A fume hood's carbon cassette needs a lid that keeps the bed packed, lets 220 m³/h of air out and forms the seat for the fan box above. Datum is the top of the cassette's rim.

The cassette is polypropylene. Its rim is 749 × 400 mm outside, and the opening is 704.6 × 375.6 mm. The carbon's surface lies 18 mm down, and on it goes a springy pad 10 mm thick that must be squeezed by 2 mm right out to the walls.

The fan box has a foot of 701 × 372 mm with 16 mm corners. Its foam seal lands on a band from 680 × 351 to 696 × 367 mm, which must be flat and airtight. One person lowers the box without seeing the foot, so the lid has to guide it in. Box and later additions weigh up to 167 N. The lid stays on for the cassette's life. We make 2,000 a year.

The lid is moulded in polypropylene like the cassette, so the two can be welded together. A 3 mm plate covers the rim.

A grid and a 2 mm skirt reach 10 mm down into the cassette. The carbon lies 18 mm down, so the 10 mm pad is left 8 mm and stays sprung as the bed settles. The skirt runs 0.8 mm from the wall and presses the pad at its edge, where air would otherwise find a way round the carbon.

The grid has 50 cells of 64 × 65 mm, 0.21 m² in all. Its frame ends at 673 × 343 mm, which leaves the plate solid under the whole seal.

Round the seat stands a lip 14 mm high, with 24 ribs inside that slope at 30°. They catch a foot that comes down up to 10 mm off and bring it to within 2 mm a side.

CAD program (FreeCAD, mm):

```python
"""Cassette lid. Its grid, and a skirt along the shell's wall, press the pad onto the bed; sloping ribs inside its lip lead the next tier in."""

import math

import FreeCAD as App
import Part
from FreeCAD import Vector

FLIP = App.Rotation(Vector(1, 0, 0), 180)
WALL = 3
DRAFT = 1
CURB_PLAY = 2
LEAD_IN = 30
CASSETTE_L = 749
CASSETTE_W = 400
FOOT_L = 701
FOOT_W = 372
FOOT_R = 16
CELL_PITCH = (67, 68)
CELL_COUNT = (10, 5)
LID_GRID_H = 10
LID_LIP = 14
RIB_T = 2
RIB_PITCH = 94


def rectangle(x0, x1, y0, y1, z):
    corners = [Vector(x0, y0, z), Vector(x1, y0, z), Vector(x1, y1, z), Vector(x0, y1, z)]
    return Part.makePolygon(corners + corners[:1])


def rounded_rectangle(length, width, radius, z):
    x, y = length / 2 - radius, width / 2 - radius
    centres = [Vector(x, y, z), Vector(-x, y, z), Vector(-x, -y, z), Vector(x, -y, z)]
    arcs = [Part.makeCircle(radius, centre, Vector(0, 0, 1), 90 * k, 90 * (k + 1)) for k, centre in enumerate(centres)]
    edges = []
    for arc, following in zip(arcs, arcs[1:] + arcs[:1]):
        edges += [arc, Part.makeLine(arc.Vertexes[-1].Point, following.Vertexes[0].Point)]
    return Part.Wire(edges)


def frustum(length, width, radius, z0, z1, flare=DRAFT, grow=0):
    """A rounded block that widens upward by flare degrees; length, width and radius hold at z = 0, grow is added all round."""
    ends = []
    for z in (z0, z1):
        out = grow + z * math.tan(math.radians(flare))
        if radius:
            ends.append(rounded_rectangle(length + 2 * out, width + 2 * out, radius + out, z))
        else:
            x, y = length / 2 + out, width / 2 + out
            ends.append(rectangle(-x, x, -y, y, z))
    return Part.makeLoft(ends, True, True)


def round_about(length, width, on_ends, on_sides):
    """Places along the ends and sides of a rectangle, with x pointing out of it."""
    places = []
    for k in range(4):
        turn = App.Placement(Vector(), App.Rotation(Vector(0, 0, 1), 90 * k))
        for along in (on_ends, on_sides)[k % 2]:
            places.append(turn * App.Placement(Vector((length, width)[k % 2] / 2, along, 0), App.Rotation()))
    return places


def grid_frame(height, grow=0):
    length, width = (n * pitch + WALL for n, pitch in zip(CELL_COUNT, CELL_PITCH))
    return frustum(length, width, 0, 0, height, -DRAFT, grow)


def grid(height):
    """An egg-crate of webs that presses on the pad."""
    cell = frustum(CELL_PITCH[0] - WALL, CELL_PITCH[1] - WALL, 0.8, 0, height)
    cells = []
    for i in range(CELL_COUNT[0]):
        for j in range(CELL_COUNT[1]):
            x = (i - (CELL_COUNT[0] - 1) / 2) * CELL_PITCH[0]
            y = (j - (CELL_COUNT[1] - 1) / 2) * CELL_PITCH[1]
            cells.append(cell.translated(Vector(x, y, 0)))
    return grid_frame(height).cut(cells)


def rib_places(out):
    """Four places on each end of the foot and eight on each side, so far outside it."""
    on_ends, on_sides = ([(k - (count - 1) / 2) * RIB_PITCH for k in range(count)] for count in (4, 8))
    return round_about(FOOT_L + 2 * out, FOOT_W + 2 * out, on_ends, on_sides)


def rib(*sections):
    """A tapered rib through its sections (z, thickness, from x, to x)."""
    return Part.makeLoft([rectangle(x0, x1, -thick / 2, thick / 2, z) for z, thick, x0, x1 in sections], True, True)


flare = LID_LIP * math.tan(math.radians(LEAD_IN))
plate = frustum(CASSETTE_L, CASSETTE_W, 8, 0, WALL, -DRAFT)

skirt = frustum(FOOT_L, FOOT_W, FOOT_R, -LID_GRID_H, 0, DRAFT, RIB_T / 2)
skirt = skirt.cut(frustum(FOOT_L, FOOT_W, FOOT_R, -LID_GRID_H, 0, -DRAFT, -RIB_T / 2))

lip = frustum(FOOT_L, FOOT_W, FOOT_R, 0, LID_LIP, -DRAFT, CURB_PLAY + flare + 2.5)
lip = lip.cut(frustum(FOOT_L, FOOT_W, FOOT_R, 0, LID_LIP, DRAFT, CURB_PLAY + flare))
lead_in = rib((0, RIB_T + 0.3, 0, flare + 1), (LID_LIP, RIB_T - 0.2, flare, flare + 1))
lip = lip.fuse([lead_in.transformed(place.toMatrix()) for place in rib_places(CURB_PLAY)])

lid = plate.fuse([skirt, lip.translated(Vector(0, 0, WALL))])

hanging = App.Placement(Vector(0, 0, WALL), FLIP).toMatrix()
lid = lid.cut(grid_frame(WALL, -1).transformed(hanging))
lid = lid.fuse(grid(LID_GRID_H + WALL).transformed(hanging))

result = lid.removeSplitter()
Part.show(result)
```
